Upright plate behind a pair of sprung contact jaws on an outdoor fuse latch.

- Datum: the clamped face under the plate, the mid-plane between the jaws, and the line through two M6 bolts that stand 8 mm either side of the mid-plane.
- The jaws extend 15 mm either way from the bolt line at their feet. Their outer flanks slope inward, from about 16 mm off the mid-plane at 45 mm height to about 5 mm at 56 mm.
- It backs a jaw that is knocked sideways by a misaimed fuse tube: 100 N, either way. In normal use it must not touch the jaws.
- It carries a 5 mm thick closing stop, welded on the mid-plane between the jaws.
- It carries a 34 mm wide strip on its far face, on two 4 mm rivets, 8 mm either side and 24.4 mm up.
- Needed: 2,000 a year.

One piece of 2.5 mm S355, laser cut and bent, does all three jobs. A 34 mm wide foot goes under the jaw bolts, and a 44 mm wide upright stands 1 mm beyond the jaws' feet. From its edges two tabs, 13 mm wide, bend forward around the jaws.

The tabs' inner faces are 17.5 mm from the mid-plane. That leaves about 2 mm to the jaws, enough for them to spring open, yet it catches them before they bend far. Each tab reaches to the bolt line, halfway across the jaw. With 100 N at its tip, 16 mm out, the stress is 100 × 16 / (13 × 2.5² / 6) = 118 MPa.

Inside radii equal the thickness, and 2.5 mm reliefs above and below each tab keep the bends from tearing. The rivet holes are 4.2 mm and sit well clear of the foot's bend. Zinc goes on after the stop is welded, so the seam is covered too.

CAD program (CadQuery, mm):

```python
"""Back plate.

The clamped face under the plate is at z = 3.6 and the bolt line at x = -15; y = 0 is the mid-plane between the jaws.
"""

import cadquery as cq

STRIP_T = 2
LEAF_T = 0.8
SUPPORT_L = 35
JAW_W = 30
JAW_HOLE_Y = 8
PLATE_X, PLATE_W, PLATE_H, PLATE_T, TAB_Y, TAB_Z, TAB_W, TAB_L = 1, 44, 72, 2.5, 20, 55.5, 13, 16
HORN_W = 34
RIVET_Y = 8
RIVET_Z = 28
RIVET_HOLE = 4.2
CLEAR = {6: 6.6, 8: 9, 10: 11}
PLATE_Z = 2 * LEAF_T + STRIP_T
JAW_HOLES = [(-JAW_W / 2, y) for y in (-JAW_HOLE_Y, JAW_HOLE_Y)]
RIVETS = [(y, RIVET_Z) for y in (-RIVET_Y, RIVET_Y)]

back = PLATE_X + PLATE_T
bend = 2 * PLATE_T  # outer bend radius

plate = (
    cq.Workplane("YZ", origin=(PLATE_X, 0, 0))
    .center(0, (11 + PLATE_H) / 2)
    .rect(PLATE_W, PLATE_H - 11)
    .extrude(PLATE_T)
    .edges("|X").edges("<Z").fillet(2)
    .edges("|X").edges(">Z").fillet(4)
)

# bend reliefs
reliefs = (
    cq.Workplane("YZ", origin=(PLATE_X, 0, 0))
    .pushPoints([(-PLATE_W / 2, TAB_Z), (PLATE_W / 2, TAB_Z)])
    .rect(PLATE_W - 2 * TAB_Y + 5 * PLATE_T, TAB_W + 2 * PLATE_T)
    .extrude(PLATE_T)
)

# the tabs back a jaw that is struck from the side
tab = (
    cq.Workplane("XY", origin=(0, 0, TAB_Z))
    .moveTo(back, 1)
    .lineTo(back, TAB_Y - bend)
    .tangentArcPoint((back - bend, TAB_Y), relative=False)
    .lineTo(PLATE_X - TAB_L, TAB_Y)
    .lineTo(PLATE_X - TAB_L, TAB_Y - PLATE_T)
    .lineTo(back - bend, TAB_Y - PLATE_T)
    .tangentArcPoint((PLATE_X, TAB_Y - bend), relative=False)
    .lineTo(PLATE_X, 1)
    .close()
    .extrude(TAB_W / 2, both=True)
)

foot = (
    cq.Workplane("XZ")
    .moveTo(3 - SUPPORT_L, PLATE_Z)
    .lineTo(back - bend, PLATE_Z)
    .tangentArcPoint((back, PLATE_Z + bend), relative=False)
    .lineTo(back, 12)
    .lineTo(PLATE_X, 12)
    .lineTo(PLATE_X, PLATE_Z + bend)
    .tangentArcPoint((back - bend, PLATE_Z + PLATE_T), relative=False)
    .lineTo(3 - SUPPORT_L, PLATE_Z + PLATE_T)
    .close()
    .extrude(HORN_W / 2, both=True)
)

jaw_holes = cq.Workplane("XY").pushPoints(JAW_HOLES).circle(CLEAR[6] / 2).extrude(10)
rivet_holes = (
    cq.Workplane("YZ", origin=(PLATE_X, 0, 0))
    .pushPoints(RIVETS)
    .circle(RIVET_HOLE / 2)
    .extrude(PLATE_T)
)

result = (
    plate.cut(reliefs)
    .union(tab)
    .union(tab.mirror("XZ"))
    .union(foot)
    .cut(jaw_holes)
    .cut(rivet_holes)
)
```
